This pinion passes a servo motor's torque, 28 N m rated and 65 at peak, to the first gear wheel of a robot's turning axis, in grease and at up to 2,800 rpm. Measured from the motor's flange, the 35 mm shaft has a shoulder at 8 and ends at 79, with an M12 thread in its end and a key 10 wide that stands 3 proud; the wheel has 110 teeth of module 2.5 and lies from 85 to 109, its axis 170 mm from the shaft's. A plug, 34.8 in diameter and 24 long under a head of 46, enters the pinion's far end for the clamping screw, motor and pinion go in together through an 82 mm hole, and 300 are wanted a year.

A centre distance of 170 with 110 teeth of module 2.5 leaves 26 teeth here. The wheel lies beyond the shaft's end, so the pinion needs a long sleeve that carries the teeth past it. It bears on the shaft's shoulder at 8, and the screw and plug clamp it from the far end, at 110.

The sleeve is 54 outside. That is below the teeth's root diameter of 58.8, so the hob runs out freely, and 6.3 mm of wall remain over the keyway. The tip diameter is 70 and passes the 82 hole. The teeth are 26 wide and overlap the wheel by 1 mm at each end.

At peak the tooth force is 65 / 0.0325 = 2,000 N, or roughly 90 MPa at the root, which is light for case-hardened 16MnCr5. The blank is turned, its keyway broached, then hobbed and hardened; then the bore is ground, and the flanks are honed to 0.08 mm under full tooth thickness for backlash.

The model, in build123d:

```python
"""J1 pinion."""

from math import acos, cos, degrees, pi, radians, sin, tan
from typing import NamedTuple
from build123d import *

def top(z, x=0, y=0):
    return Plane((x, y, z), (1, 0, 0), (0, 0, 1))


def polar(r, angle, aside=0):
    c, s = cos(radians(angle)), sin(radians(angle))
    return (r * c - aside * s, r * s + aside * c)


def ring(r, count, start=0):
    return [polar(r, start + 360 * k / count) for k in range(count)]


def oblong(x0, x1, y0, y1, r=0):
    return [(x0, y0, r), (x1, y0, r), (x1, y1, r), (x0, y1, r)]


SLIP = 0.04  # taken off a spigot or shaft that slides into its seat
DOWEL = (10, 24)  # a dowel pin's diameter and length; this piece has none
DOWEL_SLOT = (DOWEL[0] + 3, DOWEL[0] + SLIP)


class Motor(NamedTuple):
    frame: float
    length: float
    cap: tuple  # encoder: diameter, length
    spigot: float
    circle: float
    screw: int
    flange: float
    shaft: tuple  # diameter, length, tapped end
    key: tuple  # width, height over the shaft
    plugs: tuple  # power and encoder: diameter, distance from the flange, top

    @property
    def screws(self):
        return ring(self.circle / 2, 4, 45)


BIG_MOTOR = Motor(180, 335, (112, 72), 114.3, 200, 12, 18, (35, 79, 12), (10, 3), ((54, 294, 182), (26, 358, 86)))
SHAFT_COLLAR = 8  # the motor shafts' shoulder, from the flange


class Gear(NamedTuple):
    module: float
    teeth: int
    z0: float  # where the teeth begin and end
    z1: float

    @property
    def pitch(self):
        return self.module * self.teeth / 2

    @property
    def tip(self):
        return self.pitch + self.module


BACKLASH = 0.08  # off each gear's teeth; the spur gears' flanks are honed to it after hardening, to grade 6 of ISO 1328
J1_PINION = Gear(2.5, 26, 84, 110)


def outline(points):
    """A closed sketch through corners (x, y) or (x, y, radius)."""
    corners, ends = [Vector(p[0], p[1]) for p in points], []
    for k, (p, here) in enumerate(zip(points, corners)):
        r = p[2] if len(p) > 2 else 0
        a, b = (corners[k - 1] - here).normalized(), (corners[(k + 1) % len(corners)] - here).normalized()
        half = acos(max(-1, min(1, a.dot(b)))) / 2
        ends.append((here + a * (r / tan(half)), here + (a + b).normalized() * (r / sin(half) - r), here + b * (r / tan(half))) if r else (here,))
    edges = []
    for this, following in zip(ends, ends[1:] + ends[:1]):
        if len(this) == 3:
            edges.append(Edge.make_three_point_arc(*this))
        if (this[-1] - following[0]).length > 1e-5:
            edges.append(Edge.make_line(this[-1], following[0]))
    face = Face(Wire(edges))
    return face if face.normal_at().Z > 0 else -face


def prism(face, sketch, height, draft=0, mode=Mode.ADD):
    """Extrudes a sketch, or a list of corners, out of a face."""
    sketch = outline(sketch) if isinstance(sketch, list) else sketch
    return extrude(face * sketch, abs(height), dir=face.z_dir * (height / abs(height)), taper=draft, mode=mode)


def spun(face, profile, mode=Mode.ADD):
    """Revolves a profile of (radius, height) about a face's normal."""
    return revolve(face * (Plane.XZ * outline(profile)), Axis(face.origin, face.z_dir), mode=mode)


def rod(face, r, z0, z1, mode=Mode.ADD, bore=0):
    return spun(face, oblong(bore, r, z0, z1), mode)


def machine(*patterns):
    """Cuts patterns of holes, slots and seats."""
    for holes in patterns:
        if holes.kind == "slot":
            cutter = Solid.extrude(outline(centred(DOWEL_SLOT, holes.d / 2)), (0, 0, -holes.depth))
        else:
            cutter = Solid.revolve(Plane.XZ * outline(holes.profile), 360, Axis.Z)
        add([cutter.moved(mouth.location) for mouth in holes.mouths], mode=Mode.SUBTRACT)


class Turned(NamedTuple):
    """Steps are (diameter, from, to) along z; grooves outside and recesses inside are (diameter, from, width)."""

    outside: list
    inside: list = ()
    grooves: list = ()
    keys: list = ()
    holes: list = ()
    keyway: tuple = ()  # in the bore: width, depth
    gear: Gear = None
    chamfer: float = 0.5
    recesses: list = ()
    spline: Gear = None  # in the bore
    bevel: float = 0  # for a weld, outside on the first end

    def contour(self, way):
        """The outside (1) or inside (-1) as radius and z, with a lead-in on every edge that stands out."""
        steps, points = self.outside if way > 0 else self.inside, []
        for k, (d, z0, z1) in enumerate(steps):
            for z, other, along in ((z0, k - 1, 1), (z1, k + 1, -1)):
                rise = way * (d - steps[other][0]) / 2 if 0 <= other < len(steps) else 9
                c = round(min(self.chamfer, rise / 3), 1) if rise > 0 else 0
                if self.bevel and other < 0:
                    c = self.bevel if way > 0 else 0.3
                if 0 < rise < 0.15:  # a press fit begins with a long taper
                    points += [(d / 2, z + along * 3)]
                else:
                    points += [(d / 2 - way * c, z), (d / 2, z + along * c)][::along] if c else [(d / 2, z)]
        return points


def tooth_flank(module, teeth, heights):
    """Radius and half angle of an involute tooth, at heights in modules above the pitch circle."""
    pitch = module * teeth / 2
    base, involute = pitch * cos(radians(20)), lambda a: tan(a) - a
    half = (pi * module / 2 - BACKLASH) / 2 / pitch + involute(radians(20))
    return [(r, degrees(half - involute(acos(min(1, base / r))))) for r in (pitch + h * module for h in heights)]


def gear_outline(gear):
    (low, a0), (mid, a1), (tip, a2) = tooth_flank(gear.module, gear.teeth, (-0.85, 0.1, 1.1))
    root, edges = gear.pitch - 1.25 * gear.module, []
    foot, step = a0 + degrees(0.24 * gear.module / root), 360 / gear.teeth
    for a in (step * k for k in range(gear.teeth)):
        for s in (-1, 1):
            edges += [Edge.make_line(polar(root, a + s * foot), polar(low, a + s * a0)), Edge.make_three_point_arc(polar(low, a + s * a0), polar(mid, a + s * a1), polar(tip, a + s * a2))]
        edges += [Edge.make_line(polar(tip, a - a2), polar(tip, a + a2)), Edge.make_line(polar(root, a + foot), polar(root, a + step - foot))]
    return Wire(edges)


SPLINE_PLAY = 0.03  # on each flank


def spline_socket(spline):
    """Corners of the broached hole that takes an involute spline."""
    flank = [(r, a + degrees(SPLINE_PLAY / r)) for r, a in tooth_flank(spline.module, spline.teeth, (-0.9, -0.2, 0.5, 1.2))]
    return [polar(r, 360 * k / spline.teeth + s * a) for k in range(spline.teeth) for s in (-1, 1) for r, a in flank[::-s]]


def keyway(bore, width, depth, z0, z1):
    prism(top(z0), oblong(0, bore / 2 + depth, -width / 2, width / 2), z1 - z0, mode=Mode.SUBTRACT)


KEY_PLAY = 0.2


def pinion(gear, motor, sleeve):
    return Turned([(sleeve, SHAFT_COLLAR, gear.z0), (2 * gear.tip, gear.z0, gear.z1)], [(motor.shaft[0], SHAFT_COLLAR, gear.z1)], keyway=(motor.key[0], motor.key[1] + KEY_PLAY), gear=gear)


J1_PINION_SIZES = pinion(J1_PINION, BIG_MOTOR, 54)


def centred(size, r, x=0, y=0):
    return oblong(x - size[0] / 2, x + size[0] / 2, y - size[1] / 2, y + size[1] / 2, r)


def along(place, z):
    return place * Pos(0, 0, z)


piece = J1_PINION_SIZES

z0, z1 = piece.outside[0][1], piece.outside[-1][2]
with BuildPart() as part:
    spun(top(0), [*piece.contour(1), *(piece.contour(-1)[::-1] or [(0, z1), (0, z0)])])
    for d, z, width in piece.grooves:
        rod(top(z), d, 0, width, Mode.SUBTRACT, d / 2)
    for d, z, width in piece.recesses:
        rod(top(z), d / 2, 0, width, Mode.SUBTRACT)
    if spline := piece.spline:
        prism(top(spline.z0), spline_socket(spline), spline.z1 - spline.z0, mode=Mode.SUBTRACT)
    if gear := piece.gear:
        prism(top(gear.z0), Face(Wire.make_circle(gear.tip + 2), [gear_outline(gear)]), gear.z1 - gear.z0, mode=Mode.SUBTRACT)
    if piece.keyway:
        keyway(piece.inside[0][0], *piece.keyway, z0, z1)
    for key in piece.keys:
        prism(key.face, key.shape, key.sunk + 1, mode=Mode.SUBTRACT)
    machine(*piece.holes)

result = part.part
```
